Five tendons in a therapy glove each end at a small fixed anchor on a nylon nozzle. The anchor must hold the line and let a technician take up slack in steps of about 2 mm.

- The line is 0.5 mm braid, doubled, and pulls up to 112 N. It arrives through a 2.2 mm hole that aims 2.5 mm beside the anchor's axis, 2.55 mm above the socket floor.
- Socket in the nozzle: two 6.5 mm squares, one turned 45° on the other, within an 8.8 mm circle, 1.8 mm deep.
- Above it the room is 9.5 mm across.
- An M2.5 thread lies in the centre. Its screw has a 4.75 mm button head.
- The setting must not rely on friction, and the braid must not be cut.
- 125 a year.

Wound three turns, the doubled line makes six strands. The 1.5 mm groove round the anchor takes three side by side, so they lie in two layers, and the line comes in on the outer one, 3 mm from the axis. Pulling 112 N there, it turns the anchor with 0.34 N m. A clamped disc could creep under that, so the foot is a 6.2 mm square that locks into the socket. Lifted and turned by one point, 45°, it moves the line by π x 6 / 8 = 2.4 mm, a little more than the 2 mm aimed at.

Above the foot is a 4.5 mm waist, 1.5 mm wide, and then a 0.8 mm flange. The tails are knotted through a 1.2 mm hole in the flange and wound three turns. With a friction coefficient of 0.1, three turns divide the pull by 6.6, and the knot sees 17 N.

The knot hole stands 3.2 mm from the axis. At 2.9 mm it would reach 0.08 mm under the screw's head, which could nip the tails. At 3.2 mm it clears the head by 0.2 mm and leaves 0.45 mm of rim.

The body is 8.5 mm across and 4.1 mm high, with a 2.7 mm bore for the screw. That leaves 0.9 mm of wall at the waist, which wants metal. It is turned from 6061-T6 bar, with the square milled and the knot hole drilled in a jig. Tumbling takes off the outer edges that would cut the braid, but it doesn't reach the rims of the knot hole, one of which lies inside the groove. Abrasive cord drawn through the hole rounds those. Anodising then hardens the surface.

The part in CadQuery (millimetres):

```python
"""Tail spool."""

import cadquery as cq

SPOOL_D, SPOOL_SQUARE, SPOOL_WAIST_D, SPOOL_BORE, KNOT_HOLE_D, KNOT_HOLE_AT = 8.5, 6.2, 4.5, 2.7, 1.2, 3.2  # the hole clears the screw's head
SPOOL_FOOT, SPOOL_FLANGE, SPOOL_H = 1.8, 3.3, 4.1

foot = (
    cq.Workplane("XY")
    .rect(SPOOL_SQUARE, SPOOL_SQUARE)
    .extrude(SPOOL_FOOT)
    .intersect(cq.Workplane("XY").circle(SPOOL_D / 2).extrude(SPOOL_FOOT))
)
waist = (
    cq.Workplane("XY", origin=(0, 0, SPOOL_FOOT))
    .circle(SPOOL_WAIST_D / 2)
    .extrude(SPOOL_FLANGE - SPOOL_FOOT)
)
flange = (
    cq.Workplane("XY", origin=(0, 0, SPOOL_FLANGE))
    .circle(SPOOL_D / 2)
    .extrude(SPOOL_H - SPOOL_FLANGE)
    .cut(
        cq.Workplane("XY", origin=(KNOT_HOLE_AT, 0, SPOOL_FLANGE))
        .circle(KNOT_HOLE_D / 2)
        .extrude(SPOOL_H - SPOOL_FLANGE)
    )
)
bore = cq.Workplane("XY").circle(SPOOL_BORE / 2).extrude(SPOOL_H)

result = foot.union(waist).union(flange).cut(bore)
```
